Two hollow steel journals meet inside a robot's elbow and are drawn together by an M20 rod along their axis. How close they come sets the preload of two opposed tapered roller bearings, which should be 0.04 mm.

Casting and bearing tolerances add up, so the gap left between the journals' end faces differs from elbow to elbow, from 3.0 to 3.9 mm. The fitter measures the width over both bearings' inner rings, free of play, and takes off both journals' lengths from bearing shoulder to end face, and the 0.04 mm. What remains is the gap to leave, and we need the part that fills it exactly.

On the common axis, a 42 mm spigot of one journal passes through the gap into the other. The end faces touch the part between 43 and 60 mm diameter, and nothing may stand out beyond 64 mm. The rod clamps with up to 60 kN. The joint is greased and closed. One per robot, 400 a year.

The thickness is only known at assembly, so the part should be one that a surface grinder can bring to size in minutes. That means a plain flat ring. Screwed adjusters would add threads that can settle, and a stack of thin shims adds faces that do.

The ring is laser cut from 5 mm C45 plate, because 4 mm plate can come 0.2 mm thin, too little for the widest gap of 3.9 mm. Both faces are then ground in batches to 4 mm, so that they are parallel, which leaves 1 mm at most to take off at assembly. It is drawn at 3.2 mm.

The bore is 42.4 mm, which slips over the 42 mm spigot. The outside is 62 mm, so it backs the whole contact face and stays inside the 64 mm limit. Clamped with 60 kN over the 1,375 mm² between 43 and 60 mm, it sees 44 MPa, far too little to crush C45 and lose the preload.

CAD program (build123d, mm):

```python
"""Elbow shim. Between the journals; ground to suit the width measured over both bearings' inner rings, for 0.04 of preload."""

from build123d import *

SHIM_T = 3.2
JOURNAL_SHANK = 62
JOURNAL_SPIGOT = 42


def above(z, plane=Plane.XY):
    """A face at z that looks along the plane's normal."""
    return plane.offset(z)


def round_tube(d, wall, z0, z1):
    with BuildPart() as tube:
        with BuildSketch(above(z0)):
            Circle(d / 2)
            Circle(d / 2 - wall, mode=Mode.SUBTRACT)
        extrude(amount=z1 - z0)
    return tube.part


d = JOURNAL_SPIGOT + 0.4
od = JOURNAL_SHANK
t = SHIM_T

result = round_tube(od, (od - d) / 2, 0, t)
```
